Two of these feed a toy from its AAA cells, one at the end of each cell, so we need 300,000 a year. Measure x along the cell from the middle of the battery bay, and heights from the cell's axis.

The contact lies on top of the bay's roof, at height 6.8. There a peg, 1.9 across, stands at x 18.4 over the cell's axis, and a tube round the peg, 4.2 across at its foot, will keep the contact down. Through the roof goes a window from x 21.3 to 23.9, 4.4 wide. The end of a 44.3 mm cell stands at x 22.15, the bay's wall at 24.3. Cells go in from below, past the contact. A 0.8 mm wire is soldered on, beside the peg. The current is at most 0.27 A, and humid nurseries should not make it rust.

One strip can be pad, spring and solder tag, so the part is stamped and bent from spring steel, 0.25 thick. It is nickel-plated only then, because plated strip would be left with bare cut edges that rust, and baked straight after, so that the plating does not leave the steel brittle.

The pad has a 2.1 hole for the peg. A 1 mm hole, 4.8 to the side, takes the wire, clear of the tube. From the pad a leaf 4 wide turns down through the window with an inner radius of 1.2. It is bent by 106° rather than 90, so it leans toward the cell and meets it at its lower end, just below the axis.

There a knee turns the last 2 mm back by 43°. It gives a round contact point, and a ramp for a cell that comes from below. Behind the leaf there is room to the wall for it to flex.

With a first bend of 98° the knee just touches a 44.3 mm cell and does not press on it. A 43.3 mm cell, the shortest R03, then lies 1 mm loose between its two contacts, and can't be relied on to feed the toy. So the leaf is set 0.8 further inward: 0.5 to reach the short cell and 0.3 to press on it with about 1 N. The 8° more in the first bend give this, and the knee has 8° more too, so that the ramp still catches a long cell. The bend starts at x 21.71, and the straight from it to the knee is 5.28 long. With no cell in the bay the knee stands at x 21.35, and it still passes down through the window. The contact that joins the cells at their other ends needs the same leaf, and the program gives it one. The exact set is to be tried. To change it, change CONTACT_SET and both bends by the same angle: if only the bends are changed, the program shifts the bend's start and the straight, and the knee stays where it was.

CAD program (build123d, mm):

```python
"""Terminal contact: a pad on the bay's roof with a spring leaf for one cell. With bridge = True the program draws the contact that joins both cells instead.

Here z = 0 lies 9.6 below the cell's axis, so the roof's top is at 16.4; y = 0 is on that axis."""

import math
from build123d import *

CELL_L = 44.3
CELL_Y = (-3.4, 7.4)
CELL_Z = 9.6
DECK_Z = 16.4
CONTACT_T, CONTACT_R, CONTACT_W, CONTACT_PEG_X, CONTACT_PEG_D = 0.25, 1.2, 4, 18.4, 2
CONTACT_BENDS, CONTACT_TIP = (106, 43), 2
CONTACT_SET = 8  # degrees of each bend: in the first they press the knee on the cell, in the knee they keep the ramp's slope
CONTACT_PAD, CONTACT_TAG_Y, CONTACT_TAG_D = (16.4, 20.4, 2.4), 4.8, 1  # the pad's two x and its margin in y; the hole for the wire


def polar(radius, angle):
    return radius * math.cos(math.radians(angle)), radius * math.sin(math.radians(angle))


def about(middle, width):
    return middle - width / 2, middle + width / 2


def contact_leaf():
    """Where the leaf's first bend starts, and the straight length between that bend and the knee. Without CONTACT_SET the knee would just touch the cell's end."""
    (down, _), both = CONTACT_BENDS, 2 * CONTACT_R + CONTACT_T
    out, drop = polar(1, down - CONTACT_SET - 90)
    length = (DECK_Z - CONTACT_R - both * drop - CELL_Z) / out
    return CELL_L / 2 + CONTACT_R + CONTACT_T - both * out + length * drop, length


def contact_plan(bridge):
    """The y of the leaves, of the pad's two edges, and the holes."""
    pitch, margin = CELL_Y[1] - CELL_Y[0], CONTACT_PAD[2]
    leaves = about(0, pitch) if bridge else (0,)
    holes = [(CONTACT_PEG_X, y, CONTACT_PEG_D + 0.1) for y in leaves] + ([] if bridge else [(CONTACT_PEG_X, CONTACT_TAG_Y, CONTACT_TAG_D)])
    return leaves, (leaves[0] - margin - 0.6, (leaves[-1] + margin + 0.6) if bridge else CONTACT_TAG_Y + 1.4), holes


bridge = False

(down, back), (start, length), (leaves, edges, holes) = CONTACT_BENDS, contact_leaf(), contact_plan(bridge)
with BuildPart() as contact:
    with BuildSketch(Plane.XY.offset(DECK_Z)):
        Polygon((CONTACT_PAD[0], edges[0]), (CONTACT_PAD[1], edges[0]), (CONTACT_PAD[1], edges[1]), (CONTACT_PAD[0], edges[1]), align=None)
        for x, y, d in holes:
            with Locations((x, y)):
                Circle(d / 2, mode=Mode.SUBTRACT)
    extrude(amount=CONTACT_T)
    for y in leaves:
        with BuildSketch(Plane.XZ.offset(-y)):
            with BuildLine():
                ends = []
                for up in (0, CONTACT_T):
                    flat = Line((CONTACT_PAD[1], DECK_Z + up), (start, DECK_Z + up))
                    bend = JernArc(flat @ 1, (1, 0), CONTACT_R + up, -down)
                    leaf = PolarLine(bend @ 1, length, -down)
                    knee = JernArc(leaf @ 1, leaf % 1, CONTACT_R + CONTACT_T - up, back)
                    ends.append((flat @ 0, PolarLine(knee @ 1, CONTACT_TIP, back - down) @ 1))
                for a, b in zip(*ends):
                    Line(a, b)
            make_face()
        extrude(amount=CONTACT_W / 2, both=True)

result = contact.part
```
